- Encloses the motor and electrics under a switch tank: one long side, the rear end and the start of the other side.
- Datums: the tank's flat underside, to which it is joined tight, and the outer face of the rear end.
- Outside width 256 mm. At 505 mm a 6 mm motor plate closes the box. A flat 2 mm plate forms the rest of the second side, from 30 mm on.
- A rim for the lid's gasket is joined inside, its underside 126 mm below the tank. Rain must drip off below that face. The lid's floor lies at 133 mm; its lips stand 258 mm apart inside.
- On the long side: two lid latches, 98 and 413 mm from the rear, each pulling about 150 N; two M6 clinch nuts (8.75 mm holes) at 492 mm, 25 and 90 mm below the tank.
- Outdoors, very heavy pollution, IP54. 500 a year.

The box needs tight corners, so two of them are folded and not welded. The wall is one strip of 2 mm 304: a side 505 mm long, the 256 mm rear end and a 30 mm return. If the second side were folded on as well, the U would be about twice as deep as it is wide and would strike the brake's ram. The return ends that fold early and puts the joint with the flat side plate on a straight, away from the corner. The short return is folded first.

The strip is 130 mm high. Its lower edge thus hangs 4 mm below the gasket's face, so rain drips off before it reaches the gasket, and stays 3 mm clear of the lid's floor. The lid's lips pass outside with 1 mm on each side.

Two holes for the clinch nuts are cut with the blank. 304 can be welded to the stainless tank and stands the weather; laser and brake need no tools of their own at 500 a year.

The model, in CadQuery:

```python
"""Box wall. Its y starts at the rear end's outer face, its z at the lower edge, 130 mm below the tank, and z points up to the tank.
The constants give y and z on the whole switch, where this origin lies at BOX_Y, BOX_Z; but BOX_SEAM is a y from this origin."""

import cadquery as cq

TANK_H = 300
AXIS_Z = 335
BELLY_Z = AXIS_Z - TANK_H / 2
DIAL_BOLTS = [(806, 95), (806, 160)]  # y, z
BOX_W, BOX_Y, BOX_Z, BOX_T = 256, 314, 55, 2
BOX_END, BOX_SEAM, MOTOR_PLATE_T = 825, 30, 6
BOX_H, BOX_L, MOTOR_Y = BELLY_Z - BOX_Z, BOX_END - BOX_Y, BOX_END - MOTOR_PLATE_T


def both_sides(*corners):
    """The corners of a right half, followed by those of the left."""
    return [*corners, *[(-x, y) for x, y in corners[::-1]]]


def channel(width, height, t, r, length):
    """A folded U, standing on its back."""
    w = width / 2
    return (
        cq.Workplane("XY")
        .polyline(both_sides((w, 0), (w, height), (w - t, height), (w - t, t)))
        .close()
        .extrude(length)
        .edges("|Z")
        .filter(lambda e: abs(e.Center().y - t) < 0.01)
        .fillet(r)
        .edges("|Z and <Y")
        .fillet(r + t)
    )


def box_sides():
    holes = (
        cq.Workplane("YZ")
        .pushPoints([(y - BOX_Y, z - BOX_Z) for y, z in DIAL_BOLTS])
        .circle(4.375)  # clinch nuts
        .extrude(BOX_W, both=True)
    )
    return channel(BOX_W, MOTOR_Y - BOX_Y, BOX_T, 4, BOX_H).cut(holes)


result = box_sides().cut(
    cq.Workplane("XY").box(BOX_W, BOX_L, BOX_H, centered=False).translate((0, BOX_SEAM, 0))
)
```
